Under an analyzer's tube bay, acid and caustic drip onto a 20 mm plate with a drive housing below it. Design the tray that catches them and sends them to an 8 mm waste hose.

Datum: the tube's lift axis, at the plate's underside. The plate's window runs from x -72.5 to +109.5 and y ±69.5, corners R11.5. Tubes with 46 mm rims pass up and down through the tray. Neighbouring tubes pass just below, so nothing may hang under the plate on their side. Their side ends at the housing's wall, at x 56; behind it a 25 mm frame tube runs along y, from x 57 to 82. Both stand against the plate's underside.

A tube guide rests in the tray, its underside at z 15. Its ring has a recess 62 mm across and 4 deep round the tube. Its two 10 mm rods go down through the tray at x 90, y +50 and -38. The first must run true; the second only stops rotation. Each has a snap-in wiper, 16 mm outside, in a groove 2.6 mm wide. 120 a year.

The wet floor should have no seam, so the tray is one piece, routed from polypropylene plate. A 3 mm flange of 192 x 164 mm lies on the top plate, bedded in silicone and held by six countersunk M3 screws. The body fills the window with 0.5 mm a side and ends level with the plate's underside.

The floor falls 1.5% to an M10 x 1 drain in one corner, where it is 7 mm thick. Everything that passes through stands above it. The tube hole is 52 mm, 3 mm clear of the rim all round, with a lead-in cone below. Its upstand is 58 mm across and reaches z 18, about 9 mm above the floor and 1 mm short of the guide's recess.

The rod bosses end at z 13, each with a closed groove under a lip that keeps the wiper in when the rod rises. The bores are 10.2 mm for the guiding rod and 10.6 for the other. A small pillar at z 15 carries the guide.

The model, in FreeCAD:

```python
"""Drip tray. One piece, so that the wet floor has no seam; its flange is bedded in silicone.

The tube's lift axis stands at x 51, y 0 here; z 0 is the plate's underside."""

import FreeCAD as App
import Part
from FreeCAD import Vector

CLEAR = {3: 3.4, 4: 4.5, 5: 5.5, 6: 6.6, 8: 9, 12: 13}
SINK = {3: 6.72, 5: 11.2}  # countersink of ISO 10642
HEIGHT = 908
TOP_T = 20
TOP_Z = HEIGHT - TOP_T
CX = -154
TUBE_CIRCLE = 205
LX = CX + TUBE_CIRCLE
RAIL_Y = 50
DRAIN_D = 6
DRAIN_THREAD = (10, 1, 8)
DRIP_X, DRIP_HALF, DRIP_R, DRIP_FLANGE = (-28, 164), 82, 13, 3
DRIP_Z = TOP_Z
DRIP_H = HEIGHT + DRIP_FLANGE - DRIP_Z
DRIP_SCREWS = [(x, s * (DRIP_HALF - 6)) for x in (-10, 68, 146) for s in (-1, 1)]
SUMP_X, SUMP_HALF, SUMP_R, SUMP_WALL = (-18, 157), 66, 8, 3
SUMP_DRAIN, SUMP_FLOOR, SUMP_FALL = (147, -59), 7, 0.015  # the floor's thickness at the drain, and its fall toward it
TUBE_HOLE, TUBE_LEAD_IN, UPSTAND = 52, 2, (58, 18)  # the upstand's diameter and height; the hole and its lead-in end just short of the neighbouring tubes' rims
ROD_BOSS, GUIDE_REST = (20, 13), (14, 15)  # diameters and heights
ROD_WIPER = (16, 2.6)
ROD_WIPER_LIP = (14, 1)
GUIDE_ROD_D = 10
GUIDE_RODS = [(141, RAIL_Y), (141, -38)]
PZ = Vector(0, 0, 1)
NZ = Vector(0, 0, -1)


def at_height(points, z):
    return [Vector(x, y, z) for x, y in points]


def drill(shape, points, way, d, depth):
    return shape.cut([Part.makeCylinder(d / 2, depth, p, way) for p in points])


def countersink(shape, points, way, m):
    return shape.cut([Part.makeCone(SINK[m] / 2, 0, SINK[m] / 2, p, way) for p in points])


def hollow(shape, plan, outlet, outlet_d, low, high, fall):
    """Hollows a plan out from high down to a floor that falls all round to an outlet at low."""
    room = Part.makeCone(outlet_d / 2, outlet_d / 2 + (high - low) / fall, high - low, Vector(*outlet, low))
    return shape.cut(room.common(plan))


def oblong(x0, x1, half, r, low, high):
    """A block from low to high with rounded upright edges."""
    block = Part.makeBox(x1 - x0, 2 * half, high - low, Vector(x0, -half, low))
    upright = [e for e in block.Edges if abs(e.CenterOfMass.z - (low + high) / 2) < 0.01]
    return block.makeFillet(r, upright)


def sump_block(low, high, wider=0):
    return oblong(SUMP_X[0] - wider, SUMP_X[1] + wider, SUMP_HALF + wider, SUMP_R + wider, low, high)


GUIDE_MIDDLE = (GUIDE_RODS[0][0], (GUIDE_RODS[0][1] + GUIDE_RODS[1][1]) / 2)
SUMP_ISLANDS = [((LX, 0), *UPSTAND), (GUIDE_MIDDLE, *GUIDE_REST), *[(at, *ROD_BOSS) for at in GUIDE_RODS]]  # place, diameter, height
ROD_HOLES = (GUIDE_ROD_D + 0.2, GUIDE_ROD_D + 0.6)  # the second rod only keeps the guide from turning


part = oblong(*DRIP_X, DRIP_HALF, DRIP_R, DRIP_H - DRIP_FLANGE, DRIP_H)
part = part.fuse(sump_block(0, DRIP_H, SUMP_WALL)).removeSplitter()
part = hollow(part, sump_block(SUMP_FLOOR, DRIP_H), SUMP_DRAIN, DRAIN_D, SUMP_FLOOR, DRIP_H, SUMP_FALL)
islands = [Part.makeCylinder(d / 2, high, Vector(*at, 0)) for at, d, high in SUMP_ISLANDS]
part = part.fuse(islands).removeSplitter()
part = drill(part, [Vector(LX, 0, 0)], PZ, TUBE_HOLE, DRIP_H)
# leads the tube's rim in
part = part.cut(Part.makeCone(TUBE_HOLE / 2 + TUBE_LEAD_IN, TUBE_HOLE / 2, TUBE_LEAD_IN, Vector(LX, 0, 0)))
for at, d in zip(GUIDE_RODS, ROD_HOLES):
    part = drill(part, [Vector(*at, 0)], PZ, d, DRIP_H)
part = drill(part, at_height(GUIDE_RODS, ROD_BOSS[1]), NZ, *ROD_WIPER_LIP)
part = drill(part, at_height(GUIDE_RODS, ROD_BOSS[1] - ROD_WIPER_LIP[1]), NZ, *ROD_WIPER)
part = drill(part, [Vector(*SUMP_DRAIN, 0)], PZ, DRAIN_THREAD[0], DRIP_H)
part = drill(part, at_height(DRIP_SCREWS, DRIP_H), NZ, CLEAR[3], DRIP_FLANGE)
part = countersink(part, at_height(DRIP_SCREWS, DRIP_H), NZ, 3)

result = part.removeSplitter()
Part.show(result)
```
